The bracket carries a lift's moving column on its ball nut. Take the screw's axis as origin and the nut's flange face as z = 0.

- Nut: body 40 mm, reaching 73 mm up; flange below, 62 mm across, with four 6.6 mm holes on a 51 mm circle at 45°.
- Carriage: a flat steel plate, 15 mm thick, facing the screw at x 45. It can be tapped, but its far side is covered.
- Upper end stop: two 25 mm rubber buffers at x 14, y ±42 meet the bracket from above.
- End sensors: 18 mm square inductive faces at y 58, centred on x −39, with a range of 5 mm for any metal. They should see this part.
- Behind it, a motor comes as near as x −49.6.

Peak lift force is 6 kN. We build 200 a year.

One block does three jobs: it holds the nut, meets the buffers and trips the sensors. It is 93 × 110 × 58 mm, milled from 6061-T6, which is quick to cut and which the sensors see as well as steel.

The 110 mm width covers both buffers, whose outer edges lie at y ±54.5, and leaves 3 mm to a sensor with 5 mm of range. The back reaches to x −48, so it covers a sensor's whole face and still clears the motor.

The nut sits in a 40.05 mm bore, square to the face its flange rests on, with M6 threads 15 mm deep.

The carriage plate's far side is covered, so four M8 screws go in from the back, sunk 15 mm, and run through the block into the plate. The force acts 45 mm from the plate. When the nut lifts, the block bears on its upper edge, and the lower pair takes at most 6 × 45/44/2 = 3.1 kN each.

CAD program (FreeCAD, mm):

```python
"""Nut bracket."""

import FreeCAD as App
import Part
from FreeCAD import Vector
from math import cos, radians, sin

PITCH = {2: 0.4, 2.5: 0.45, 3: 0.5, 4: 0.7, 5: 0.8, 6: 1, 8: 1.25, 10: 1.5, 12: 1.75, 16: 2}
CORE = {2.5: 2.05, 3: 2.5, 4: 3.3, 5: 4.2, 6: 5, 8: 6.8, 10: 8.5, 12: 10.2, 16: 14}
CLEAR = {2.5: 2.9, 3: 3.4, 4: 4.5, 5: 5.5, 6: 6.6, 8: 9, 10: 11, 12: 13.5, 16: 17.5}
SINK = {3: 6.2, 4: 7.8, 5: 9.5, 6: 11, 8: 14.5, 10: 18}  # counterbores
BLOCK_H = 45
BALL_NUT_D = 40
BALL_NUT_PCD = 51
BRACKET_H = 58
BRACKET_W = 110
BRACKET_BACK = 48
BRACKET_SUNK = 15
BRACKET_BOLTS = [(y, z) for y in (-42, 42) for z in (14, 44)]
X = Vector(1, 0, 0)
Z = Vector(0, 0, 1)


def circle(d, angles, z=0):
    """Places on a bolt circle; angles may be a count."""
    angles = [360 * k / angles for k in range(angles)] if isinstance(angles, int) else angles
    return [Vector(d / 2 * cos(radians(a)), d / 2 * sin(radians(a)), z) for a in angles]


def drill(shape, d, depth, places, direction):
    return shape.cut([Part.makeCylinder(d / 2, depth, p, direction) for p in places])


def tap(shape, m, depth, places, direction, blind=True):
    shape = drill(shape, m, depth, places, direction)
    if blind:
        shape = drill(shape, CORE[m], depth + 2 * PITCH[m], places, direction)
    return shape


def counterbore(shape, m, sunk, depth, places, direction):
    shape = drill(shape, SINK[m], sunk, places, direction)
    return drill(shape, CLEAR[m], depth, places, direction)


def block(x, y, z):
    """A box between two values on each axis."""
    return Part.makeBox(*(abs(b - a) for a, b in (x, y, z)), Vector(min(x), min(y), min(z)))


DIAGONALS = (45, 135, 225, 315)

bracket = block((-BRACKET_BACK, BLOCK_H), (-BRACKET_W / 2, BRACKET_W / 2), (0, BRACKET_H))
bracket = drill(bracket, BALL_NUT_D + 0.05, BRACKET_H, [Vector(0, 0, 0)], Z)
bracket = tap(bracket, 6, 15, circle(BALL_NUT_PCD, DIAGONALS), Z)
bracket = counterbore(bracket, 8, BRACKET_SUNK, BRACKET_BACK + BLOCK_H, [Vector(-BRACKET_BACK, y, z) for y, z in BRACKET_BOLTS], X)

result = bracket.removeSplitter()
Part.show(result)
```
